Two soft stops end the stroke of a door lock plunger in both directions; design the one that serves for both. Each sits on a post 3.8 mm long in the direction of travel and 8 mm high, which sticks out 6.1 mm from the plunger's flat side. Take the post's centre as datum, with the plunger drawn in. The rear stop face is then 10.5 mm behind it and the front one 30.5 mm ahead, and the plunger must travel 20 mm between first touches. A housing rib runs 6.3 mm from the plunger's side.

At worst each buffer takes 0.15 J, and it should give no more than 3.5 mm or 115 N. It must stay on without glue, in PAO grease, from -40 to +80 °C, for 50,000 cycles. Quantity: 200,000 a year.

Stops 41 mm apart and a travel of 20 mm leave 21 mm for the buffer's length. Around the 3.8 mm post that puts 8.6 mm of rubber at either end. Rubber stiffens as it is squeezed, so it takes in less than half of force x squeeze: at 3 mm and 110 N about 0.42 x 110 x 3 = 139 mJ, which is too little. A squeeze of 3.2 mm is 37%, and 150 mJ then needs 150 / (0.41 x 3.2) = 114 N. That is inside both limits, but with almost nothing over on force. Sheet is usually sold to ±5 Shore A, which is about 20% in stiffness, and rubber 20% stiffer would take the knock with about 121 N, which is too much. So the hardness must be aimed lower and held closer: try each batch of sheet, and use it only if a cut buffer needs 95 to 114 N for 3.2 mm. The softest then gives just under 3.5 mm at the worst knock, with 110 N.

Low-temperature NBR stands the grease and the cold. A flat shape lets it be die-cut from 5 mm sheet, with no mould. The section of 11 x 5 mm carries 114 N at 2.1 MPa.

Squeezed by 37%, the rubber swells by about 26% across, or 1.3 mm on its thickness. The rib leaves 1.3 mm, so at the worst knock the rubber just reaches it. The softest batch, squeezed by 40%, would swell by 1.5 mm, so it presses on the rib at the end of the knock.

The hole is 7.4 x 3.2 mm, 0.6 mm under the post each way, so the buffer grips by its own stretch. The webs beside the hole are only 1.8 mm wide, which is thin for cutting in this sheet, but they take none of the knock.

CAD program (CadQuery, mm):

```python
"""Buffer. Stretched over a wing of the plunger."""

import cadquery as cq

WING_T = 3.8
WING_H = 8
WING_R = 1
BUFFER_L = 21
BUFFER_H = 11
BUFFER_T = 5
BUFFER_R = 1.5
BUFFER_GRIP = 0.3

wing_slot = (
    cq.Workplane("XY")
    .rect(WING_H - 2 * BUFFER_GRIP, WING_T - 2 * BUFFER_GRIP)
    .extrude(BUFFER_T)
    .edges("|Z")
    .fillet(WING_R - BUFFER_GRIP)
)

buffer = (
    cq.Workplane("XY")
    .rect(BUFFER_H, BUFFER_L)
    .extrude(BUFFER_T)
    .edges("|Z")
    .fillet(BUFFER_R)
    .cut(wing_slot)
)

result = buffer
```
